Each corner of a toy quadcopter has one body that joins boom, motor, rotor and ground; 800,000 a year, all alike. Datum: rotor axis, floor at z = 0, x outward. A 3 mm square boom with two wires inside arrives along x at z = 29 and ends at x = -27. The motor, 7 mm across and 20 long, stands shaft down at x = -11.55 with its face at z = 21.5. It drives a 20.2 mm wheel at z = 17.6 to 19.6, whose teeth must be covered from outboard. The 1.97 mm rotor shaft runs in two bushes, 5 mm outside and 2 long, between the wheel's boss at z = 20.1 and the propeller's hub at z = 41.2. A 4 x 2 x 3 mm motor connector must be reachable from outside. A hood sits on top at z = 36.5, fixed at x = -17.6; a cover closes the wiring from below, fixed at (-24.3, -2). Landing puts 6 N on the foot.

Gears need a true centre distance, so one ABS moulding holds both axes. The bushes press into 4.94 mm seats at the two ends of an open tower, 18.6 mm apart, which is all the height between wheel and propeller allows.

The motor's bore is 7.1 mm and clears the can. Three round ribs, 6.92 mm across, grip it, so a thumb can still push it out. A window from side to side leaves two collars.

A ring surrounds the wheel with 1.5 mm of air; its lower edge rises toward the motor and leaves some teeth open there. Outboard it runs on down as three struts to a rail that stands on the floor.

The boom is glued into a socket 10 mm deep and 3.1 mm square. The landing load makes a couple there of about 6 x 47 / 6.7 = 42 N. A 1 mm slit under the socket lets the wires in with their plugs on. They end in a hollow room, open below, and a box on one flank holds the connector.

The part in CadQuery (millimetres):

```python
"""Pod."""

import math
import cadquery as cq

ARM = 111  # centre to rotor shaft
BOOM_Z = 29
DRAFT = 1
WALL = 1
LEAD_IN = 0.3
BOOM, BOOM_BORE = 3, 2
BOOM_TO = 84
GLUE_PLAY = 0.1
SLIT = 1  # each socket is slit from end to end, so that a boom goes in with its lead and plugs on
MODULE, PINION_TEETH, GEAR_TEETH = 0.3, 11, 66
MOTOR_D = 7
MOTOR_X = -MODULE * (PINION_TEETH + GEAR_TEETH) / 2
MOTOR_Z = 21.5
BUSH_D = 5
BUSH_L = 2
BUSH_PROUD = 0.1
SEAT_D, SHAFT_WAY = BUSH_D - 0.06, 2.6
SMALL_SCREW = (1.2, 5)
PILOT = 0.8  # of the thread
SCREW_WAY = 1.4
NOSE_X, NOSE_HALF = -37, 2.7
KNEE_X, FLANK_END, FLANK = -26, -13, 4.6
BELLY_Z, DECK_Z = 22.3, 36.5
HOUSING_BLEND, RING_BLEND = 0.5, 0.4
COLLAR_R, COLLAR_Z, COLLAR_TOP = 4.5, 20.6, 37.5
MOTOR_SEAT, PINION_WAY = MOTOR_D + 0.1, 5
MOTOR_GRIP, GRIP_RIB_R = MOTOR_D - 0.08, 1.2  # three round ribs hold the can with about 20 N, so that a thumb pushes it out
WINDOW_Z, WINDOW_TOP = 23.5, 35.3
HEAD_R, HEAD_Z, HEAD_TOP = 3.5, 37.6, 41
BRIDGE_FROM, BRIDGE_TO = -7.4, -3.3
BRIDGE_EYE_X, BRIDGE_EYE = -5.3, (2.2, 4.4)
POST_IN, POST_OUT, POST_W = 1.9, 3.3, 2.8
HUB_R, HUB_TOP, HUB_CROWN = 3.6, 24, 0.8
SPOKE_W, SPOKE_ROOT_W, WEB_W = 1.1, 1.5, 2.4
GUSSET = ((6.5, 24.2), (4.2, 25.4), (3, 28))
RING_R, RING_IN, RING_TOP = 13, 11.95, 22.8
TAIL_R, TAIL_IN = 6, 4.4  # where the ring closes round the motor
SWEEP = ((-17, 22.3), (-11, 20), (-6.5, 17.8), (-2.5, 14.7), (0.6, 10.2), (2.5, 5), (3.8, 1.1))
HEEL_X = 5.3
RAIL_OUT, RAIL_R, RAIL_LIP, RAIL_TOP = 2.4, 12.6, 1.7, 3  # the lip is a crescent, widest at the toe
STRUT_W, FOOT_WINDOW_TOP, FOOT_WINDOW_X, FOOT_WINDOW_R = 3, 17.4, (3, 7.5), (1.8, 1.3)
ROOM_FROM, ROOM_TO, ROOM_HALF = -32, -16, (2.4, 3.25)
CEILING, BULKHEAD_X = 1.1, -28.8
DECK_HOLE_X, DECK_HOLE_D = -20.3, 1.6
BOX_X, BOX_Y, BOX_Z = (-23.8, -16.5), -6.9, (29.2, 34.9)  # holder of the motor's socket; the plug stands out of its end
BOX_WALL, POCKET_IN, POCKET_PLAY = 0.9, -2.9, 0.2  # the pocket is open to the wiring room
PEG_AT = (-24.3, -2)
BOSS_D = 2.9
HOOD_BLEND = 0.3
HOOD_RIB_X = -17.6
DOWEL_Y = 2.2
DOWEL_HOLE = 1.1
PILOT_L = 4.2
MOTOR_SOCKET = (4, 2, 3)
SOCKET_LUG = (2, 0.6)
PLUG_GRIP = (2.4, 2, 5)
LEAN = math.tan(math.radians(DRAFT))
FAR = 50  # past any small piece


def outline(points, plane="XZ", offset=0):
    """A closed outline through the points; on XZ they are (x, z)."""
    return cq.Workplane(plane).workplane(offset=offset).polyline(points).close()


def slab(points, half, plane="XZ"):
    """An outline drawn out to both sides of its plane."""
    return outline(points, plane, -half).extrude(2 * half)


def turned(points):
    """An outline of (radius, z) turned about the z axis."""
    return outline(points).revolve(360, (0, 0, 0), (0, 1, 0))


def flare(wire, depth, plane="XY"):
    """A flat wire drawn out along the plane's normal, with walls that lean out by the draft."""
    rim = wire.offset2D(abs(depth) * LEAN, "intersection")[0].translate(cq.Vector(0, 0, depth))
    solid = cq.Solid.makeLoft([wire, rim], True)
    return cq.Workplane(obj=solid.moved(cq.Plane.named(plane).location))


def block(x, y, z):
    """A box between two limits on each axis."""
    return cq.Workplane(origin=(x[0], y[0], z[0])).box(x[1] - x[0], y[1] - y[0], z[1] - z[0], centered=False)


def cylinder(r, height, at):
    """An upright cylinder on the point."""
    return cq.Workplane(origin=at).circle(r).extrude(height)


def teardrop(big, small, z=0):
    """A circle round the rotor shaft and one round the motor, with their common tangents."""
    cos = (big - small) / MOTOR_X
    sin = math.sqrt(1 - cos * cos)
    a, b = (big * cos, big * sin), (MOTOR_X + small * cos, small * sin)
    return (
        cq.Workplane(origin=(0, 0, z))
        .moveTo(a[0], -a[1])
        .threePointArc((big, 0), a)
        .lineTo(*b)
        .threePointArc((MOTOR_X - small, 0), (b[0], -b[1]))
        .close()
    )


def belly_line(x):
    """Height of the housing's underside."""
    return BELLY_Z + max(KNEE_X - x, 0) * (BOOM_Z - NOSE_HALF - BELLY_Z) / (KNEE_X - NOSE_X)


def deck_line(x):
    """Height of the housing's top."""
    return DECK_Z - max(KNEE_X - x, 0) * (DECK_Z - BOOM_Z - NOSE_HALF) / (KNEE_X - NOSE_X)


def housing_section(x, half):
    """The flanks lean in above and below a crease at the boom's height."""
    low, high = belly_line(x), deck_line(x)
    right = [(half - (BOOM_Z - low) * LEAN, low), (half, BOOM_Z), (half - (high - BOOM_Z) * LEAN, high)]
    section = outline(right + [(-y, z) for y, z in reversed(right)], "YZ", x).val()
    return section.fillet2D(HOUSING_BLEND, [v for v in section.Vertices() if abs(v.Z - BOOM_Z) > 1])


def pod_room():
    """The wiring room, open below."""
    right = [(ROOM_FROM, ROOM_HALF[0]), (KNEE_X, ROOM_HALF[1]), (ROOM_TO, ROOM_HALF[1])]
    ceiling = [(x, deck_line(x) - CEILING) for x in (NOSE_X, KNEE_X, 0)]
    return (
        outline([(x, -y) for x, y in right] + right[::-1], "XY", COLLAR_Z)
        .extrude(DECK_Z - COLLAR_Z, taper=DRAFT)
        .intersect(slab([(NOSE_X, 0), *ceiling, (0, 0)], FAR))
    )


def under_ring_top():
    """All that lies under the ring's top face, which falls away to both sides."""
    edge = RING_TOP - FAR * LEAN
    return slab([(-FAR, -1), (FAR, -1), (FAR, edge), (0, RING_TOP), (-FAR, edge)], FAR, "YZ")


def ring_room():
    return teardrop(RING_IN, TAIL_IN).extrude(RING_TOP + 1, taper=DRAFT).intersect(under_ring_top())


def foot_window():
    """One of the two windows between the three struts."""
    top_x, low_x = FOOT_WINDOW_X
    side = outline(
        [(low_x, RAIL_TOP), (2 * RING_R, RAIL_TOP), (2 * RING_R, FOOT_WINDOW_TOP), (top_x, FOOT_WINDOW_TOP)], "XY"
    ).val()
    return (
        flare(side.fillet2D(FOOT_WINDOW_R[0], side.Vertices()), RING_R, "XZ")
        .translate((0, -STRUT_W / 2, 0))
        .faces(">Y")
        .edges()
        .fillet(FOOT_WINDOW_R[1])
    )


def pod_guard():
    """The ring round the gear, and the foot: three struts and a rail with a lip."""
    lip = (
        cq.Sketch()
        .polygon([(RAIL_R - 3, 0), (RAIL_R, 0), (RAIL_R, RAIL_LIP - 0.3), (RAIL_R - 3, RAIL_LIP + 0.5), (RAIL_R - 3, 0)])
        .vertices(">X")
        .fillet(0.5)
    )
    rail = cq.Workplane("XZ", origin=(RAIL_OUT, 0, 0)).placeSketch(lip).revolve(360, (0, 0, 0), (0, 1, 0))
    behind = (
        cq.Workplane("XZ", origin=(0, FAR, 0))
        .moveTo(*SWEEP[0])
        .spline(SWEEP[1:], includeCurrent=True)
        .tangentArcPoint((HEEL_X, 0), relative=False)
        .lineTo(HEEL_X, -1)
        .lineTo(-FAR, -1)
        .lineTo(-FAR, FAR)
        .lineTo(SWEEP[0][0], FAR)
        .close()
        .extrude(2 * FAR)
    )
    window = foot_window()
    return (
        teardrop(RING_R, TAIL_R)
        .extrude(RING_TOP + 1)
        .union(rail)
        .intersect(under_ring_top())
        .edges()
        .filter(lambda edge: edge.Center().z > RING_TOP - 1 and abs(edge.Center().y) > 1)
        .fillet(RING_BLEND)
        .cut(ring_room())
        .cut(behind)
        .cut(window)
        .cut(window.mirror("XZ"))
    )


def pod_head():
    """Motor sleeve, bridge and the tower's head; one window from side to side leaves two collars."""
    above = [(-FAR, COLLAR_TOP), (BRIDGE_FROM, COLLAR_TOP), (BRIDGE_TO, HEAD_TOP), (BRIDGE_TO, FAR), (-FAR, FAR)]
    back = FLANK_END - 0.5
    window = outline(
        [(back, WINDOW_Z), (RING_R, WINDOW_Z), (RING_R, HEAD_Z), (BRIDGE_TO, HEAD_Z), (BRIDGE_FROM, WINDOW_TOP), (back, WINDOW_TOP)],
        "XY",
    ).val()
    return (
        teardrop(HEAD_R, COLLAR_R, WINDOW_Z + 1)
        .extrude(HEAD_TOP - WINDOW_Z - 1)
        .union(cylinder(COLLAR_R, WINDOW_Z + 1 - COLLAR_Z, (MOTOR_X, 0, COLLAR_Z)))
        .cut(slab(above, FAR))
        .cut(flare(window, RING_R, "XZ"))
        .cut(flare(window, -RING_R, "XZ"))
    )


POCKET_X = (BOX_X[0] + BOX_WALL, BOX_X[1] + POCKET_PLAY)
POCKET_Y = (BOX_Y + BOX_WALL, BOX_Y + BOX_WALL + MOTOR_SOCKET[1] + POCKET_PLAY)
POCKET_Z = BOX_Z[0] + BOX_WALL + SOCKET_LUG[1]
CONNECTOR_Z = POCKET_Z + MOTOR_SOCKET[2] / 2


def motor_seat():
    """A bore that clears the can, less three ribs; the rib on the back wall takes the teeth's push."""
    bore, mouth = MOTOR_SEAT / 2, COLLAR_TOP - 1.5 * LEAD_IN
    # the back wall has draft
    back = cq.Workplane(
        obj=cq.Solid.makeCone(bore, bore + 0.15, COLLAR_TOP - WINDOW_Z, cq.Vector(0, 0, WINDOW_Z))
    ).intersect(block((-FAR, FLANK_END + 0.2 - MOTOR_X), (-FAR, FAR), (0, FAR)))
    ribs = cq.Workplane().polarArray(MOTOR_GRIP / 2 + GRIP_RIB_R, 180, 360, 3).circle(GRIP_RIB_R).extrude(FAR)
    way = turned([(0, COLLAR_Z), (PINION_WAY / 2, COLLAR_Z), (PINION_WAY / 2, mouth), (bore - LEAD_IN / 2, mouth),
                  (bore + LEAD_IN, COLLAR_TOP), (bore + LEAD_IN, FAR), (0, FAR)])
    return cylinder(bore, COLLAR_TOP - MOTOR_Z, (0, 0, MOTOR_Z)).union(back).cut(ribs).union(way)


def pod_top_holes():
    """What opens upward: motor seat, upper bush seat, the socket's pocket with a well for its lug, and the small holes."""
    bush, seat_z = SEAT_D / 2, HEAD_TOP + BUSH_PROUD - BUSH_L
    upper_seat = turned([(0, HEAD_Z - 1), (SHAFT_WAY / 2, HEAD_Z - 1), (SHAFT_WAY / 2 + 0.1, seat_z), (bush, seat_z),
                         (bush, HEAD_TOP - LEAD_IN), (bush + LEAD_IN, HEAD_TOP), (bush + LEAD_IN, FAR), (0, FAR)])
    eye = cq.Workplane().rect(*BRIDGE_EYE).val()
    bridge_eye = flare(eye.fillet2D(0.8, eye.Vertices()), FAR - WINDOW_TOP).translate((BRIDGE_EYE_X, 0, WINDOW_TOP - 1))
    (x0, x1), y0, well = POCKET_X, POCKET_Y[0], BOX_X[1] - MOTOR_SOCKET[0] - POCKET_PLAY / 2
    pocket = outline([(x0, y0), (x1, y0), (x1, POCKET_IN), (x0, POCKET_IN)], "XY").val()
    holes = (
        motor_seat()
        .translate((MOTOR_X, 0, 0))
        .union(upper_seat)
        .union(bridge_eye)
        .union(block((well, well + SOCKET_LUG[0] + POCKET_PLAY), POCKET_Y, (POCKET_Z - SOCKET_LUG[1], POCKET_Z)))
        .union(flare(pocket, COLLAR_TOP - POCKET_Z).translate((0, 0, POCKET_Z)))
    )
    for x, y, d in ((DECK_HOLE_X, 0, DECK_HOLE_D), (HOOD_RIB_X, 0, SCREW_WAY), (HOOD_RIB_X, DOWEL_Y, DOWEL_HOLE)):
        holes = holes.union(cylinder(d / 2, FAR - DECK_Z, (x, y, DECK_Z - CEILING)))
    return holes


def pod_lower_seat():
    bush, seat_z = SEAT_D / 2, COLLAR_Z - BUSH_PROUD + BUSH_L
    return turned([(0, COLLAR_Z), (bush + LEAD_IN, COLLAR_Z), (bush, COLLAR_Z + LEAD_IN), (bush, seat_z),
                   (SHAFT_WAY / 2 + 0.1, seat_z), (SHAFT_WAY / 2, HUB_TOP + 2), (0, HUB_TOP + 2)])


def boom_socket(depth, past, play):
    """A square socket along +x from its mouth at the origin, with a lead-in, and the wires' way past its floor."""
    side, mouth = BOOM + play, BOOM + play + 2 * LEAD_IN
    return (
        cq.Workplane("YZ")
        .rect(mouth, mouth)
        .workplane(offset=LEAD_IN)
        .rect(side, side)
        .loft(ruled=True)
        .union(block((0, depth), (-side / 2, side / 2), (-side / 2, side / 2)))
        .union(block((0, depth + past), (-BOOM_BORE / 2, BOOM_BORE / 2), (-BOOM_BORE / 2, BOOM_BORE / 2)))
    )


def socket_slit(depth, past, side):
    """From the socket's axis up (side 1) or down (-1), along the socket and the wires' way."""
    near, far, reach = SLIT / 2, SLIT / 2 + 4 * BOOM * LEAN / 2, side * 4 * BOOM
    return outline([(-near, 0), (near, 0), (far, reach), (-far, reach)], "YZ").extrude(depth + past)


POD_SOCKET = (BOOM_TO - ARM - NOSE_X, 1.3)
COVER_TOP = BELLY_Z + WALL


def make_pod():
    spoke_end = (RING_R + RING_IN) / 2
    housing = cq.Solid.makeLoft(
        [housing_section(NOSE_X, NOSE_HALF), housing_section(KNEE_X, FLANK), housing_section(FLANK_END, FLANK)], True
    )
    box = block(BOX_X, (BOX_Y, -ROOM_HALF[1]), BOX_Z).edges("|X and <Y").fillet(HOOD_BLEND)
    pod = pod_head().union(housing).union(pod_guard()).union(box)

    # The flank is set back where the plug stands and is drawn out
    plug_half = PLUG_GRIP[2] / 2 + POCKET_PLAY
    pod = pod.cut(
        block((BOX_X[1], FLANK_END + LEAD_IN), (POCKET_Y[1] - BOOM, POCKET_Y[1]), (CONNECTOR_Z - plug_half, CONNECTOR_Z + plug_half))
    )

    # Tower: a hub on three spokes and a web, and two posts with the shaft in view between them
    pod = pod.union(turned([(0, COLLAR_Z), (HUB_R, COLLAR_Z), (HUB_R, HUB_TOP), (0, HUB_TOP + HUB_CROWN)]))
    pod = pod.union(block((MOTOR_X + MOTOR_D / 2, -POST_OUT), (-WEB_W / 2, WEB_W / 2), (COLLAR_Z, WINDOW_Z - 0.2)))
    ends = ((POST_IN, SPOKE_ROOT_W, WINDOW_Z), (spoke_end, SPOKE_W, RING_TOP - spoke_end * LEAN))
    for side in (1, -1):
        sections = [
            outline([(-w / 2, COLLAR_Z), (w / 2, COLLAR_Z), (w / 2, top), (-w / 2, top)], "XZ", side * y).val()
            for y, w, top in ends
        ]
        pod = pod.union(cq.Solid.makeLoft(sections, True))
    gusset = (
        cq.Workplane("XZ", origin=(0, SPOKE_W / 2, 0))
        .moveTo(*GUSSET[0])
        .threePointArc(GUSSET[1], GUSSET[2])
        .lineTo(GUSSET[2][0], COLLAR_Z)
        .lineTo(spoke_end, COLLAR_Z)
        .lineTo(spoke_end, RING_TOP - 0.05)
        .close()
        .extrude(SPOKE_W)
    )
    posts = (
        cylinder(POST_OUT, HEAD_Z - HUB_TOP + 0.8, (0, 0, HUB_TOP - 0.5))
        .intersect(block((-FAR, FAR), (-POST_W / 2, POST_W / 2), (0, FAR)))
        .cut(block((-POST_IN, POST_IN), (-FAR, FAR), (0, FAR)))
    )
    pod = pod.union(gusset).union(posts)

    # Wiring room, with a bulkhead for the boom's end and a boss for the belly cover's screw
    ribs = [(BULKHEAD_X, belly_line(BULKHEAD_X) + WALL), (KNEE_X, COVER_TOP), (KNEE_X + 0.2, DECK_Z - 0.5), (BULKHEAD_X - 0.2, deck_line(BULKHEAD_X) - 0.5)]
    peg = cq.Vector(*PEG_AT, COVER_TOP)
    pilot = PILOT * SMALL_SCREW[0] / 2
    pod = (
        pod.cut(pod_room())
        .union(slab(ribs, ROOM_HALF[1] + 0.2))
        .union(cq.Solid.makeCone(BOSS_D / 2, BOSS_D / 2 + 0.13, DECK_Z - COVER_TOP - 0.5, peg))
        .cut(cq.Solid.makeCone(pilot, pilot - 0.06, PILOT_L, peg))
        .cut(pod_top_holes())
        .cut(pod_lower_seat())
    )
    nose = (NOSE_X, 0, BOOM_Z)
    return pod.cut(boom_socket(*POD_SOCKET, GLUE_PLAY).translate(nose)).cut(socket_slit(*POD_SOCKET, -1).translate(nose))


result = make_pod()
```
